Design the trigger piece that unlocks a chair's armrest. The datum is the axis of its 8 mm steel pivot, which runs across the chair. Two steel links, 16 mm wide and 2.5 thick, hang on the same pivot, their outer faces 14 mm apart and their upper ends 10 mm above it. They carry the arm's weight. Your part only has to swing them, so that a lock pin 96 mm below the pivot moves 7.5 mm forward and no further. The trigger comes out through an opening 16 mm wide, and the finger lifts it from below, about 70 mm ahead of the pivot. A steel plate 21 mm above the pivot closes the space. A 6 mm coil spring under that plate, 29.5 mm ahead and 14 mm long as fitted, pushes down with up to 20 N to relock. Two per chair: 40,000 a year.

Moving the pin 7.5 mm at a 96 mm radius takes a turn of 4.5 degrees. I mould a small bell crank in PA6-GF30, 14 mm wide, which runs free in the opening.

A hub with an 8.3 mm bore sits between the links. Jaws in front and behind, 16.1 mm apart, hold the links' edges, so the links swing with the crank while their load stays in the steel.

A 3 mm shelf reaches 69.5 mm forward as the trigger, stiffened by a 3.5 mm web. The finger has to beat 20 × 29.5 / 69.5 = 8.5 N. Two ribs on the shelf, 6.4 mm apart, seat the spring. A horn 47.5 mm ahead stops 3.7 mm short of the plate and meets it after about 4.5 degrees. The mould parts through the web, and the sides have 0.6 degrees of draft.

The model, in OpenSCAD:

```openscad
/*
Arm rocker. A bell crank between the links, whose edges its jaws hold: its shelf is the trigger, its horn stops against the steel plate above.

The pivot's axis lies at y = -7.5, z = 172; x runs across the chair, y forward and z up.
*/

$fn = 96;

SLEEVE_H = 193;
NOTCH_DEPTH = 7.5;
LOCK_Z = 76;
PIVOT_Z = 172;
ARM_PIN = 8;
LOCK_PIN_L = 14;
LINK_W = 16;
LINK_T = 2.5;
LINK_END = 10;
ROCKER_T = 3.5;
ROCKER_JAW = 2.5;
TRIGGER_Y = 62;
TRIGGER_Z = 179;
HORN_Y = 40;
ARM_SPRING_D = 6;
ARM_SPRING_Y = 22;
TRIGGER_TURN = asin(NOTCH_DEPTH / (PIVOT_Z - LOCK_Z));

horn = SLEEVE_H - (HORN_Y + NOTCH_DEPTH) * sin(TRIGGER_TURN);
jaws = LINK_W + 0.1 + ROCKER_JAW;
low = PIVOT_Z - LINK_END;
high = PIVOT_Z + LINK_END;
rear = -NOTCH_DEPTH - jaws / 2;
front = jaws / 2 - NOTCH_DEPTH;
shelf = TRIGGER_Z - 1.5;

taper = 0.6;
half_l = LOCK_PIN_L / 2;
inset = half_l * tan(taper);
rib_t = 1.6;
hub_l = LOCK_PIN_L - 2 * LINK_T;
eps = 0.01;

// The modules draw y and z in the plane and extrude along x.

module web() {
    linear_extrude(ROCKER_T, center = true)
        polygon([
            [rear, low + 1], [front, low + 1], [TRIGGER_Y - 10, shelf], [HORN_Y + 5, shelf], [HORN_Y, horn],
            [HORN_Y - 6, horn - 1], [HORN_Y - 9, shelf], [front, shelf], [front, high - 1], [rear, high - 1],
        ]);
}

// A drafted bar, centred on pos
module flange(pos, size) {
    translate(pos)
        linear_extrude(half_l, scale = [1 - 2 * inset / size[0], 1 - 2 * inset / size[1]])
            square(size, center = true);
}

// The conical root of an inner corner; side points into the material
module root(pos, side) {
    translate(pos)
        difference() {
            translate([side[0] * inset, side[1] * inset, half_l / 2])
                cube([2 * inset, 2 * inset, half_l], center = true);
            cylinder(h = half_l + eps, r1 = 0, r2 = (half_l + eps) * tan(taper));
        }
}

module half() {
    for (y = [rear, front])
        flange([y, PIVOT_Z], [ROCKER_JAW, high - low]);
    flange([(front + TRIGGER_Y) / 2, shelf], [TRIGGER_Y - front, 3]);
    for (side = [-1, 1])
        root([front + ROCKER_JAW / 2, shelf + side * 1.5], [-1, -side]);

    // ribs that seat the spring
    for (side = [-1, 1]) {
        y = ARM_SPRING_Y + side * (ARM_SPRING_D + 2) / 2;
        flange([y, TRIGGER_Z + 1], [rib_t, 3]);
        for (face = [-1, 1])
            root([y + face * rib_t / 2, TRIGGER_Z], [-face, -1]);
    }
}

module hub() {
    translate([-NOTCH_DEPTH, PIVOT_Z])
        cylinder(h = hub_l, r = ARM_PIN / 2 + 2, center = true);
}

module bore() {
    translate([-NOTCH_DEPTH, PIVOT_Z])
        cylinder(h = 2 * LOCK_PIN_L, r = ARM_PIN / 2 + 0.15, center = true);
}

rotate([90, 0, 90])
    difference() {
        union() {
            web();
            half();
            mirror([0, 0, 1]) half();
            hub();
        }
        bore();
    }
```
